An elbow pin hangs a lifting frame on an arm, and its upper end needs a seat in the frame's top rail. Heights count from the upper face of the arm's bush flange, 47 mm across, on which this seat rests and turns.

The rail is tube, 60 mm wide, 40 mm tall with 4 mm walls, from 25 to 65 mm. A stay lies on top of it, so nothing may stand higher. The pin comes from below: 35 mm in diameter up to 33 mm, then an M24 × 1.5 thread from 36 to 61 mm. It must not unscrew as the elbow swings. The seat takes up to 28 kN sideways and 4 kN downward. The pin must stand true to the rail. 300 a year.

I turn the boss from S355 bar, 45 mm across, because it is to be welded into the rail. That diameter stays just inside the 47 mm flange it rides on and leaves a 5 mm wall round the pin.

It is 62 mm tall, so its top ends 3 mm below the rail's. The lower 37 mm are bored to 35 mm and take the side load. The pin bears on about 30 mm of them: 28,000 / (35 × 30) = 27 MPa. The upper 25 mm are tapped M24 × 1.5. The plain bore runs 4 mm past the end of the pin's shank, so the pin can't jam there before it is tight.

Bore and thread are cut after welding, which would otherwise pull them out of true. An M5 set screw enters from the side 11 mm above the lower face, in the part below the rail where a key reaches it, and locks the pin.

CAD program (CadQuery, mm):

```python
"""Top boss. The upper face of the bush flange, from which the brief counts heights, lies at z = 143."""

import cadquery as cq

EDGE = 0.5
ELBOW_PIN = 35
ELBOW_BUSH = dict(bore=ELBOW_PIN, od=39, length=26, flange=47, t=2)  # their friction grows with the load and holds the elbow where it is put
SLEEVE_Z = (-5, 141)
BOSS_D = 45
TOP_BOSS_Z = (SLEEVE_Z[1] + ELBOW_BUSH["t"], 205)
BOSS_PLAIN, SET_SCREW, SET_SCREW_Z = 180, 5, 154
PIN_THREAD = 24


def turned(outline):
    """A ring or shaft about z, from its half section of (radius, z)."""
    return cq.Workplane("XZ").polyline(outline).close().revolve(360, (0, 0, 0), (0, 1, 0))


(low, high), r, seat = TOP_BOSS_Z, BOSS_D / 2, ELBOW_PIN / 2
boss = turned([(seat + EDGE, low), (r - EDGE, low), (r, low + EDGE), (r, high - EDGE), (r - EDGE, high), (PIN_THREAD / 2, high),
               (PIN_THREAD / 2, BOSS_PLAIN), (seat, BOSS_PLAIN), (seat, low + EDGE)])  # M24 x 1.5
set_screw = cq.Workplane("YZ", origin=(0, 0, SET_SCREW_Z)).circle(SET_SCREW / 2).extrude(-BOSS_D)  # M5

result = boss.cut(set_screw)
```
